A control cabinet's doors close onto a foam seal all round. This piece forms the upright side of the door opening at each end of the cabinet.

Depths are from the doors' front plane, widths from the cabinet's outer side. The end panel has a front flange 16 mm wide and 2 mm thick, whose edge is the opening's edge. Above and below, the opening is closed by strips 513 mm apart; each has a lip 14 mm high, at depth 25 to 27 mm, that runs the cabinet's full width. The seal is 12 mm wide and 10 mm thick. It starts 2 mm inside the opening's edge and needs a flat seat at depth 25 mm, level with those lips.

It only bears the seal's pressure; hinges and latches act elsewhere. Indoor dust. 120 a year.

The seal needs a seat set back from the flange, so the jamb is an L folded from 2 mm DC01, the flange's own thickness, which suits a light weld between the two.

One leg runs back from behind the flange, in line with the opening's edge, to the seal's depth. The other turns 14 mm into the opening and carries the 12 mm seal. The inside bend radius is 2 mm, so the seal starts just where the seat becomes flat.

The length is 513 mm, to fill the height between the strips. Their lips run through at both ends, so the jamb's lip is cut away over the last 14 mm there. The cut also takes the bend, from 21 mm deep, since its curve would otherwise foul the strips' lips. The lips then butt in one plane, and the seal gets a level seat round the corner.

At each end the cut leaves a hole in the leg, 14 mm high and 4 mm wide, between the leg's edge at 21 mm deep and the strip's lip at 25 mm. The hole lies outside the seal and leads behind the jamb into the cabinet, so if left open it would let dust past the seal. Each one is therefore filled over its full 4 by 14 mm with joint sealant, which grips metal on all four sides. It is smoothed flush with the leg, after painting and before the seal is stuck on.

CAD program (OpenSCAD, mm):

```openscad
// Jamb.

$fn = 96;

SIDES = [1, -1];  // upper end, lower end
CABINET_H = 545;
SHELL_T = 2;
BORDER = 16;
REBATE = 25;
LIP = 14;
OPENING_H = CABINET_H - 2 * BORDER;
eps = 0.01;

// Points of a quarter circle, from angle a to angle b.
function arc(c, r, a, b) =
    let (n = $fn / 4)
    [for (i = [0:n]) c + r * [cos(a + (b - a) * i / n), sin(a + (b - a) * i / n)]];

// A bent sheet's section: t is its thickness, r is the inside radius.
module rebate_section(t, r) {
    bend = [-BORDER - r, REBATE - r];
    polygon(concat(
        [[-BORDER - LIP, REBATE + t]],
        arc(bend, r + t, 90, 0),
        [[-BORDER + t, SHELL_T], [-BORDER, SHELL_T]],
        arc(bend, r, 0, 90),
        [[-BORDER - LIP, REBATE]]
    ));
}

// Shortens an upright's lip, so that it butts against those of the sills.
module clear_lips() {
    for (s = SIDES)
        translate([
            -BORDER - LIP - eps,
            REBATE - 2 * SHELL_T,
            s > 0 ? OPENING_H / 2 - LIP : -OPENING_H / 2 - eps
        ])
            cube([BORDER + LIP + eps, 3 * SHELL_T + eps, LIP + eps]);
}

module jamb() {
    difference() {
        linear_extrude(height = OPENING_H, center = true)
            rebate_section(SHELL_T, SHELL_T);
        clear_lips();  // the 4 x 14 hole that this leaves in the leg at each end is filled with joint sealant after painting
    }
}

jamb();
```
